- Link between the shoulder and elbow joints of a 10 kg robot arm. The two joint axes are parallel and 480 mm apart. Datum: shoulder axis x = 0; y runs along the axes, with both joints facing -y.
- Shoulder output ring: face at y = -144, 80 mm across; eight M8 on a 60 mm circle, 6 mm dowel at x = -30, midway between two of them. Gear 113 mm across behind it, with screw heads within 138 mm from y = -112 toward the joint; a seal runs on a flat ring at y = -106.5, 144 mm across.
- Elbow output ring: face at y = -116, 60 mm across; eight M6 on a 46 mm circle, 5 mm dowel at x = 457, midway between two of them. Gear 86 mm across, with screw heads within 107 mm from y = -90 toward the joint; seal ring at y = -85.5, 112 mm across.
- Screws are driven from the -y side, then covered by round caps, 124 and 95 mm across, with two M3 screws each, on 116 and 87 mm circles.
- A harness passes inside from joint to joint; its plugs need 22 x 9 mm. It comes through a tube in the middle of each output ring; the tube's flange stands 2.5 mm proud of the ring's face, 34 mm across at the shoulder and 28 mm at the elbow.
- Loads, any direction: 420 N m at the shoulder, 215 N m at the elbow.
- People work beside it; IP54; 1,000 a year.

The load sits at the side of the link, so it twists as well as bends. That calls for a closed hollow beam. I cast it in A356 with a sand core, since the inside is wider than its openings; the core is held and cleared through the two cap openings.

The beam tapers from 128 mm high at the shoulder to 94 mm at the elbow, as the moment falls. Walls are nominally 7.5 mm. At the slim end 215 N m on a section modulus of about 27,000 mm³ gives some 8 MPa, so stiffness and casting set the wall, not strength. The broad sides are crowned, which gives them draft and leaves no sharp edge on the beam. Left square, the edges of the machined hub faces could cut the people who work beside them, so they are broken: by 1 mm round the caps and by 0.3 mm at the joints, where the seal runs within 1 mm of the rim. The breaks run out where the hub blends into the beam, since its rim is blunt there. The caps' faces are sunk into the beam's side, by up to 1 mm at the shoulder and 1.8 mm at the elbow; the step slopes at 45°, for the same reason.

Each hub has a machined web, 10 mm at the shoulder and 8 mm at the elbow, with a shallow pilot for the output ring. Behind it lies a room where the harness bends into the beam through a 22 x 9 mm way. A groove round each cap opening takes a sponge ring.

Where the beam's wall on the joint side meets the hub, the beam's room starts 77 and 61 mm from the joint axes, which leaves the full 7.5 mm. At 71 and 55 mm it would come within 2.6 mm of the pocket for the gear's screw heads at the shoulder, and within 3.2 mm at the elbow, and a shifted core would thin that further. The harness way is 6 mm longer for it. The hub's side is 17 and 14.5 mm thick there, so the mould has a chill in the gear's pocket.

CAD program (CadQuery, mm):

```python
"""Upper arm. Hollow A356 casting with a hub at each end, painted white."""

import math
import cadquery as cq

UPPER_ARM = 480
MODULE_SIZES = {  # shoulder, elbow
    # housing
    "band_r": (73, 57),
    "band_w": (12, 11),
    "face": (94, 74),  # barrel's output face from the leg's axis
    # hub and cap of the link on the barrel
    "hub_r": (66, 50),
    "cap_r": (62, 47.5),
    "cap_seat": (87, 72),
    "web": (10, 8),
    # strain-wave gear
    "gear_flange_r": (69, 53.5),
    "gear_r": (56.5, 43),
    "output_r": (40, 30),
    "output_z": (50, 42),
    "flange_bolts": ((12, 6, 25), (10, 5, 20)),  # count, thread, length
    "link_bolts": ((8, 8, 20), (8, 6, 16)),
    "link_bolt_r": (30, 23),
    "dowel": ((6, 12), (5, 10)),
    # brake, encoders and cable tube
    "tube_flange_r": (17, 14),
}
LEAD_IN = 0.5
SLIP = 0.02
GAP = 0.5  # between a band and the link that turns beside it
DOWEL_PLAY = 0.03
PILOT_DEPTH = 2
COVER_THREAD = 7
CAP_SCREW_INSET, CAP_SEAL_INSET, CAP_RIM = 4, 9, 7
GROOVE_W = 2.6
GROOVE_DEPTH = 2.3
UPPER_ARM_ROWS = [(0, -180, -109, 64, 3.8), (80, -182, -108, 63, 3.8), (160, -181, -101, 58, 3.8), (260, -173, -93, 53, 3.8),
                  (340, -161, -89, 49, 3.8), (415, -148, -87, 47, 3.8), (480, -143, -87, 47, 3.8)]
LINK_WALL = 7.5
LINK_BLEND = 12
HARNESS_WAY = (22, 9)  # width and height of the way from a beam into its hub
THREADS = {3: (0.5, 3.4, 5.5, 2.5), 6: (1, 6.6, 10, 5), 8: (1.25, 9, 13, 6)}


class Module:
    """One column of MODULE_SIZES, and the levels and places that follow from it."""

    def __init__(self, column):
        # in the table's order
        (self.band_r, self.band_w, self.face,
         self.hub_r, self.cap_r, self.cap_seat, self.web,
         self.gear_flange_r, self.gear_r, self.output_r, self.output_z, self.flange_bolts, self.link_bolts, self.link_bolt_r, self.dowel,
         self.tube_flange_r) = [row[column] for row in MODULE_SIZES.values()]
        self.web_z = self.output_z + self.web
        self.skirt_z = self.band_w + GAP
        self.skirt_r = self.gear_flange_r + 0.5
        self.heads_z = self.band_w + self.flange_bolts[1] + 1.5
        self.pocket_r = self.gear_r + 2.5
        self.barrel_face = cq.Location(cq.Plane(origin=(0, -self.face, 0), xDir=(-1, 0, 0), normal=(0, -1, 0)))
        self.link_holes = circle(self.link_bolt_r, self.link_bolts[0], 180 / self.link_bolts[0])
        self.dowel_hole = (self.link_bolt_r, 0)
        self.cap_holes = circle(self.cap_r - CAP_SCREW_INSET, 2, 90)


def polar(r, angle):
    return r * math.cos(math.radians(angle)), r * math.sin(math.radians(angle))


def circle(r, count, start=0):
    return [polar(r, start + k * 360 / count) for k in range(count)]


def spin(angle):
    return cq.Location((0, 0, 0), (0, 0, 1), angle)


SHOULDER, ELBOW = [Module(column) for column in range(2)]
UPPER_HUBS = [(SHOULDER, SHOULDER.barrel_face), (ELBOW, cq.Location((UPPER_ARM, 0, 0)) * ELBOW.barrel_face)]


def chamfered(profile):
    """The points of a half section; a third number chamfers that corner."""
    points = []
    for before, (r, z, *size), after in zip(profile[-1:] + profile, profile, profile[1:] + profile[:1]):
        for other in (before, after) if size else ():
            step = size[0] / math.dist((r, z), other[:2])
            points.append((r + (other[0] - r) * step, z + (other[1] - z) * step))
        if not size:
            points.append((r, z))
    return points


def turned(profile, place=cq.Location()):
    """A half section revolved about Z of place."""
    return cq.Workplane("XZ").polyline(chamfered(profile)).close().revolve(360, (0, 0, 0), (0, 1, 0)).val().moved(place)


def ring(inner, outer, bottom, top):
    return [(inner, bottom), (outer, bottom), (outer, top), (inner, top)]


def holes(points, diameter, start, end, place):
    """Round holes along Z of place, between two levels."""
    return cq.Workplane("XY", origin=(0, 0, start)).pushPoints(points).circle(diameter / 2).extrude(end - start).val().moved(place)


def tap_drill(size):
    return round(size - THREADS[size][0], 1)


def drill_depth(size, depth):
    return depth + 2 * THREADS[size][0]


def tapped(body, points, size, start, depth, place):
    """Blind threads; a negative depth runs toward -Z."""
    drilled = math.copysign(drill_depth(size, abs(depth)), depth)
    return (
        body
        .cut(holes(points, size, start, start + depth, place))
        .cut(holes(points, tap_drill(size), start, start + drilled, place))
    )


def section(x, y0, y1, height, fullness):
    """A link's outline across X: a superellipse whose broad sides are crowned, which gives them draft."""
    power = lambda v: math.copysign(abs(v) ** (2 / fullness), v)
    crown = 0.09 * (fullness - 2)
    fine = [cq.Vector(x, (y0 + y1) / 2 + (y1 - y0) / 2 * power(math.sin(t)) * (1 - crown * power(math.cos(t)) ** 2), height * power(math.cos(t)))
            for t in (k * math.pi / 200 for k in range(401))]
    run = [0]
    for a, b in zip(fine, fine[1:]):
        run.append(run[-1] + (b - a).Length)
    spots = [(sum(r <= s for r in run) - 1, s) for s in (run[-1] * k / 24 for k in range(24))]
    points = [fine[i] + (fine[i + 1] - fine[i]) * ((s - run[i]) / (run[i + 1] - run[i])) for i, s in spots]
    return cq.Wire.assembleEdges([cq.Edge.makeSpline(points, periodic=True, parameters=[float(k) for k in range(25)])])


def sections(rows, wall=0, count=21):
    """Outlines at even steps, on curves through the rows that never overshoot them; with a wall, those of the room inside."""
    rates = [[(v - u) / (b[0] - a[0]) for u, v in zip(a, b)] for a, b in zip(rows, rows[1:])]
    slopes = [rates[0], *([2 * p * q / (p + q) if p * q > 0 else 0 for p, q in zip(a, b)] for a, b in zip(rates, rates[1:])), rates[-1]]
    rows = [(x, y0 + wall * math.hypot(1, s[1]), y1 - wall, height - wall, n) for (x, y0, y1, height, n), s in zip(rows, slopes)]
    outlines = []
    for x in (rows[0][0] + (rows[-1][0] - rows[0][0]) * i / (count - 1) for i in range(count)):
        k = min(sum(row[0] <= x for row in rows), len(rows) - 1) - 1
        h = rows[k + 1][0] - rows[k][0]
        t = (x - rows[k][0]) / h
        outlines.append(section(*[(1 + 2 * t) * (1 - t) ** 2 * a + t * (1 - t) ** 2 * h * p + t * t * (3 - 2 * t) * b + t * t * (t - 1) * h * q
                                  for a, b, p, q in zip(rows[k], rows[k + 1], slopes[k], slopes[k + 1])]))
    return outlines


def hub_cone(m, place, beyond=20):
    """The hub's outside, drawn on past both faces so that the beam can blend into it."""
    taper = (m.band_r - m.hub_r) / (m.cap_seat - m.skirt_z)
    return turned([(0, m.skirt_z - beyond), (m.band_r + taper * beyond, m.skirt_z - beyond),
                   (m.hub_r - taper * beyond, m.cap_seat + beyond), (0, m.cap_seat + beyond)], place)


def face_hub(skin, m, place):
    seat, rim_r = m.cap_seat, m.hub_r + LINK_BLEND + 1
    return (
        skin
        .cut(holes([(0, 0)], 2 * (m.band_r + LINK_BLEND + 1), -20, m.skirt_z, place))
        # the step up to the beam's side slopes, to leave no square edge
        .cut(turned([(0, seat), (rim_r, seat), (rim_r + 30, seat + 30), (0, seat + 30)], place * spin(100)))
    )


def gear_pocket(m):
    """Room for the gear and the heads of its screws, the pilot for the output ring, and the way for the harness."""
    floor, way_r = m.output_z - PILOT_DEPTH, m.tube_flange_r + 1
    return [(0, m.skirt_z), (m.skirt_r, m.skirt_z), (m.skirt_r, m.heads_z), (m.pocket_r + 1, m.heads_z), (m.pocket_r + 1, floor), (m.output_r + SLIP, floor, LEAD_IN),
            (m.output_r + SLIP, m.output_z), (way_r, m.output_z), (way_r, m.web_z + 3), (0, m.web_z + 3)]


def cap_pocket(m, stock=0):
    """Room behind a cap for the link's screws and the bend of the harness."""
    mouth_r, room_r, under = m.cap_r - CAP_SEAL_INSET - 3, m.cap_r - 7.5, m.cap_seat - CAP_RIM
    return [(0, m.web_z + stock), (m.link_bolt_r + THREADS[m.link_bolts[1]][2] / 2 + 0.5, m.web_z + stock), (room_r, m.web_z + stock + 2, 2), (room_r, under - 2, 2),
            (mouth_r - stock, under), (mouth_r - stock, m.cap_seat + stock + 1), (0, m.cap_seat + stock + 1)]


def spot_face(m):
    return THREADS[m.link_bolts[1]][2] + 1


def machine_hub(body, m, place):
    return (
        body
        .cut(turned(gear_pocket(m), place))
        .cut(holes(m.link_holes, THREADS[m.link_bolts[1]][1], m.output_z, m.web_z, place))
        .cut(holes(m.link_holes, spot_face(m), m.web_z, m.web_z + 3, place))
        .cut(holes([m.dowel_hole], m.dowel[0] + DOWEL_PLAY, m.output_z, m.web_z + 3, place))
    )


def machine_cap_seat(body, m, place):
    seal_r = m.cap_r - CAP_SEAL_INSET
    body = (
        body
        .cut(turned(ring(seal_r - GROOVE_W / 2, seal_r + GROOVE_W / 2, m.cap_seat - GROOVE_DEPTH, m.cap_seat), place))
        .cut(holes([(0, 0)], 2 * (seal_r - 3), m.cap_seat, m.cap_seat - CAP_RIM - 1, place))
    )
    return tapped(body, m.cap_holes, 3, m.cap_seat, -COVER_THREAD, place)


CAP_BREAK, JOINT_BREAK = 1, 0.3  # of the hubs' rims; at a joint, the seal runs within 1 mm of the rim


def break_rim(body, r, face, size, way, place):
    """Chamfers the rim of a hub's face, which looks along way. The beam lies toward +X of place: the rim is blunt there, and the cut runs out on a slope."""
    outer = r + LINK_BLEND
    slope = cq.Plane(origin=(0.9 * r, 0, face), xDir=(0, 1, 0), normal=(-0.07, 0, way))
    above = cq.Workplane(slope).rect(5 * outer, 5 * outer).extrude(2 * outer)
    rim = turned([(r - size - 1, face + way), (outer, face - way * (LINK_BLEND + size)), (outer, face + way)])
    return body.cut(cq.Workplane(obj=rim).intersect(above).val().moved(place))


WEB_SKIN = 1  # left as cast between the spot faces of the link's screws


def hollow_hub(room, m, place, beam):
    """Keeps the beam's room off the gear's pocket and the cap's rim, and opens it into the room behind the cap, wide enough for the harness's plugs."""
    width, height = HARNESS_WAY
    way = (
        cq.Workplane("XY")
        .box(m.band_r + 9 - m.link_bolt_r, width, height, centered=(False, True, False))
        .edges("|X").fillet(2.5)
        .translate((m.link_bolt_r, 0, m.web_z + WEB_SKIN + 0.2))
    )
    return (
        room
        .cut(holes([(0, 0)], 2 * (m.band_r + 4), -20, m.web_z + WEB_SKIN + 3, place))  # leaves a full wall beside the pocket for the screw heads
        .cut(holes([(0, 0)], 2 * (m.hub_r + 2), m.cap_seat - CAP_RIM + 1, m.cap_seat + 20, place))
        .union(turned(cap_pocket(m, WEB_SKIN), place * spin(100)))
        .union(way.val().moved(place * spin(beam)))
    )


def upper_arm_skin():
    skin = cq.Workplane(obj=cq.Solid.makeLoft(sections(UPPER_ARM_ROWS)))
    for (m, place), turn in zip(UPPER_HUBS, (20, 200)):
        skin = skin.union(hub_cone(m, place * spin(turn)))
    skin = skin.edges("%BSPLINE").filter(lambda e: e.BoundingBox().xlen < UPPER_ARM / 4).fillet(LINK_BLEND)
    for m, place in UPPER_HUBS:
        skin = face_hub(skin, m, place)
    return skin


def upper_arm_room():
    room = cq.Workplane(obj=cq.Solid.makeLoft(sections(UPPER_ARM_ROWS, LINK_WALL)))
    for (m, place), way in zip(UPPER_HUBS, (-1, 1)):
        end = (
            cq.Workplane("XY")
            .box(m.band_r, 2 * m.band_r, m.cap_seat + 20, centered=(True, True, False))
            .translate((way * (m.band_r - m.cap_r) / 2, 0, 0))
        )
        room = room.cut(end.val().moved(place * spin(180)))
        room = hollow_hub(room, m, place, 90 - 90 * way)
    return room


arm = upper_arm_skin().cut(upper_arm_room())
for (m, place), beam in zip(UPPER_HUBS, (180, 0)):
    arm = machine_hub(arm, m, place)
    arm = machine_cap_seat(arm, m, place)
    arm = break_rim(arm, m.band_r, m.skirt_z, JOINT_BREAK, -1, place * spin(beam))
    arm = break_rim(arm, m.hub_r, m.cap_seat, CAP_BREAK, 1, place * spin(beam))

result = arm
```
